When our cleaning robot backs up to its station, a water nozzle enters a pocket in its tail. The nozzle floats on rubber and needs a rigid housing that guards it. Measure from the nozzle's axis and from the station's panel, which is flat and upright.

- The nozzle is 30 mm across and ends 191 mm out. It can tilt 8 mm any way at its tip.
- The robot's 12 mm spigot comes in along the axis, up to 8 mm off.
- The robot's pocket is 174 mm wide and 92 mm high; its floor stops 200 mm out. Leave at least 8 mm at the sides, top and bottom.
- M4 threads lie behind the panel at 35 mm left and right, 43 mm above and below. A soft cover will hide that area.

A badly aimed robot pushes sideways at the tip with 100 N. Everything gets wet. 2,000 a year.

The housing is a hollow box, open at the panel and closed at the tip. It is moulded in black ABS with 3 mm walls. It tapers from 158 × 78 mm at the panel to 152 × 73 mm at the tip, 196 mm out. That leaves 11 mm at the sides of the robot's pocket and 9.5 mm above and below, and the taper is the draft that lets so deep a box leave its mould.

Inside, the tip is 67 mm high, so the nozzle can tilt its 8 mm freely. The opening in the end is 30 mm wide: a 12 mm spigot that is 8 mm off to a side still passes. It is 39 mm high and sits 4.5 mm above the axis. Its lower edge is thus 15 mm below the axis, and a spigot that is 8 mm low, which reaches 14 mm down, passes too; on an edge 1 mm higher it would rub.

The nozzle drips inside the box and the floor falls toward the panel, where without a drain 16 mm of water could stand before it ran through the nozzle's 40 mm hole into the station. The floor therefore has an 8 mm drain hole in its middle, 150 mm out from the panel. Nearer the panel it would drip on the station's charging head, which juts out below and has its contacts at its tip, 132 mm out. About 2 mm of water still stays at the panel, 14 mm under the nozzle's hole. If the nozzle leaks while a robot is docked, the drops fall on the robot's tail and can still run down to the contacts. The drain hole lies across the mould's draw, so it is drilled after moulding.

Flanges above and below take four M4 screws. A 100 N side push gives 19.6 N m, or 140 N on each screw of a pair 70 mm apart. The screws stand only 4 mm from the box's wall, so even if just 16 mm of the flange carries each one, it sees about 23 MPa; ABS yields near 40.

CAD program (CadQuery, mm):

```python
"""Fill arm. The panel's face is at y = 12 and the nozzle's axis at x = 0, z = 888; the arm points toward -y, and z is up."""

import cadquery as cq

DOCK_Z = 888
ST_PANEL_Y = 12
COUPLING_SCREWS = [(x, s * 43) for x in (-35, 35) for s in (-1, 1)]  # from the nozzle's axis

FILL_ARM = ((ST_PANEL_Y, 158, 78, 32), (-184, 152, 73, 29))  # y, width, height, corner radius


def arm_form(levels, z, inset):
    """A drafted body through the levels, drawn in by inset."""
    (y0, w0, h0, r0), (y1, w1, h1, r1) = levels
    y0, y1 = y0 + inset * 0.3, y1 + inset
    root = cq.Sketch().rect(w0 - 2 * inset, h0 - 2 * inset).vertices().fillet(r0 - inset)
    tip = cq.Sketch().rect(w1 - 2 * inset, h1 - 2 * inset).vertices().fillet(r1 - inset)
    return (
        cq.Workplane("XZ", origin=(0, y0, z))
        .placeSketch(root, tip.moved(cq.Location(cq.Vector(0, 0, y0 - y1))))
        .loft(ruled=True)
    )


flange = (
    cq.Workplane("XZ", origin=(0, ST_PANEL_Y, DOCK_Z))
    .rect(96, 2 * COUPLING_SCREWS[1][1] + 11)
    .extrude(3)
    .edges("|Y")
    .fillet(5)
)
screws = (
    cq.Workplane("XZ", origin=(0, 20, DOCK_Z))
    .pushPoints(COUPLING_SCREWS)
    .circle(4.5 / 2)
    .extrude(20 - (ST_PANEL_Y - 3))
)
mouth = (
    cq.Workplane("XZ", origin=(0, -170, DOCK_Z + 4.5))
    .rect(30, 39)
    .extrude(30)
    .edges("|Y")
    .fillet(6)
)
# drains the floor, further out than the charging contacts below; drilled
drain = (
    cq.Workplane("XY", origin=(0, ST_PANEL_Y - 150, DOCK_Z - 45))
    .circle(8 / 2)
    .extrude(25)
)

result = (
    arm_form(FILL_ARM, DOCK_Z, 0)
    .union(flange)
    .cut(arm_form(FILL_ARM, DOCK_Z, 3))
    .cut(screws)
    .cut(mouth)
    .cut(drain)
)
```
